Design the link that passes a piston rod's pull to a pair of swinging levers in a pneumatic ferrule crimper, 1,000 a year. Its two pins stand 21 mm apart: at the rod a 5.97 mm pin in a clevis slot 6.1 mm wide, whose floor is 7.5 mm behind the pin, and at the levers a hardened 6.00 mm roller across a gap of 6.1 mm, with the straight edge of another link in the same layer 6.48 mm from the roller's centre at rest. The link carries 3.45 kN in tension on a crimp and up to 3.56 kN in compression if the return jams, swings 17° at 25 crimps a minute, and receives oil once a day from above.

Two pins 21 mm apart and a narrow gap set most of this link, so a flat plate is enough. It is laser cut from 42CrMo4, drilled and reamed, hardened to 45 HRC, ground and blackened. The hardness is for the eyes, which rock directly on hardened pins with only a daily drop of oil.

At 6 mm thick it has 0.1 mm of side play in both gaps. The eyes are 6.03 mm, so the roller has 0.03 mm of play.

Both ends have a 6 mm radius. That passes the neighbouring link by 0.48 mm and the clevis floor by 1.5 mm. It leaves 3 mm of metal beside each hole, where the stress is 3,450 / ((12 − 6.03) × 6) = 96 MPa. Straight sides join the two ends, so there is no narrower section between them. With only 21 mm between its pins and 6 mm of thickness, the link will not buckle when it pushes.

CAD program (FreeCAD, mm):

```python
"""Push link."""

import FreeCAD as App
import Part
from FreeCAD import Vector

PIN_PLAY = 0.03
LINK_T = 6
LINK_PIN_D = 6
PUSH_L = 21
EYE_R = 6


def strap(length, radius):
    """Two eyes and the tangents between them."""
    a_top, a_bottom = Vector(0, radius, 0), Vector(0, -radius, 0)
    b_top, b_bottom = Vector(length, radius, 0), Vector(length, -radius, 0)
    first = Part.Arc(a_top, Vector(-radius, 0, 0), a_bottom)
    second = Part.Arc(b_bottom, Vector(length + radius, 0, 0), b_top)
    return Part.Face(Part.Wire([
        first.toShape(),
        Part.makeLine(a_bottom, b_bottom),
        second.toShape(),
        Part.makeLine(b_top, a_top),
    ]))


part = strap(PUSH_L, EYE_R).extrude(Vector(0, 0, LINK_T))
for x in (0, PUSH_L):
    part = part.cut(Part.makeCylinder((LINK_PIN_D + PIN_PLAY) / 2, LINK_T + 2, Vector(x, 0, -1)))

result = part
Part.show(result)
```
